An aileron's servo comes out of a drone's wing from below, on a flat tray of 56 × 84 that closes an opening of 57.2 × 85.2 in the 1 mm lower skin. The skin is slightly hollow there. This piece lies inside the skin round the opening and takes the tray's four M3 screws, which stand on a 40 × 72 grid about the middle. Their pronged nuts have barrels 4.5 across and 2.8 long.

The servo and its posts rise through the piece, up to 59 along the opening and 23 to either side of its middle. Ribs stand 37 to each side, turned 2.6° to the opening; spars stand 54 ahead and 66 behind. The pushrod pulls with up to 83 N. Two per aircraft, 600 a year.

The skin is too thin to hold a screw, so the tray needs a firm rim behind it. A flat ring of plywood does that, and being flat it also bridges the skin's hollow, so that the tray seats evenly. I laser-cut it 3 thick, which just takes the nuts' 2.8 barrels.

Outside it is 66 × 100 with 4 mm corners. Turned by 2.6°, its corners still clear the ribs by 1.9 and the front spar by about 2.7. It overlaps the skin by 4.4 along the sides and 7.4 at the ends. The hollow leaves up to about 0.8 between ring and skin at the middle of the sides, so I bond it with a gap-filling methacrylate and count only the ends. They give 2 × 66 × 7.4, or 980 mm² of bond, which the pushrod's 83 N loads with only 0.085 MPa.

The inner window is 54 × 62, so the servo passes lengthwise with 1.5 to spare at each end. The end strips are 19 wide and hold the nuts in 4.5 mm holes, while the sides need only 6.

The model, in FreeCAD:

```python
"""Servo frame."""

import FreeCAD as App
import Part
from FreeCAD import Vector

SERVO_TRAY = (56, 84, 2)
SERVO_TRAY_SCREWS = (40, 72)
SERVO_FRAME = (66, 100, 3)


def plate(width, length, radius, thickness):
    """A flat piece, its middle plane at z = 0."""
    flat = Part.makeBox(width, length, thickness,
                        Vector(-width / 2, -length / 2, -thickness / 2))
    corners = [e for e in flat.Edges if e.BoundBox.ZLength > thickness / 2]
    return flat.makeFillet(radius, corners)


def nut_hole(d):
    """The barrel of a T-nut for that thread."""
    return d + 1.5


thickness = SERVO_FRAME[2]
frame = plate(SERVO_FRAME[0], SERVO_FRAME[1], 4, thickness)
cutters = [plate(SERVO_TRAY[0] - 2, 62, 2, thickness)]
for x in (-SERVO_TRAY_SCREWS[0] / 2, SERVO_TRAY_SCREWS[0] / 2):
    for y in (-SERVO_TRAY_SCREWS[1] / 2, SERVO_TRAY_SCREWS[1] / 2):
        cutters.append(Part.makeCylinder(nut_hole(3) / 2, thickness,
                                         Vector(x, y, -thickness / 2)))

result = frame.cut(cutters)
Part.show(result)
```
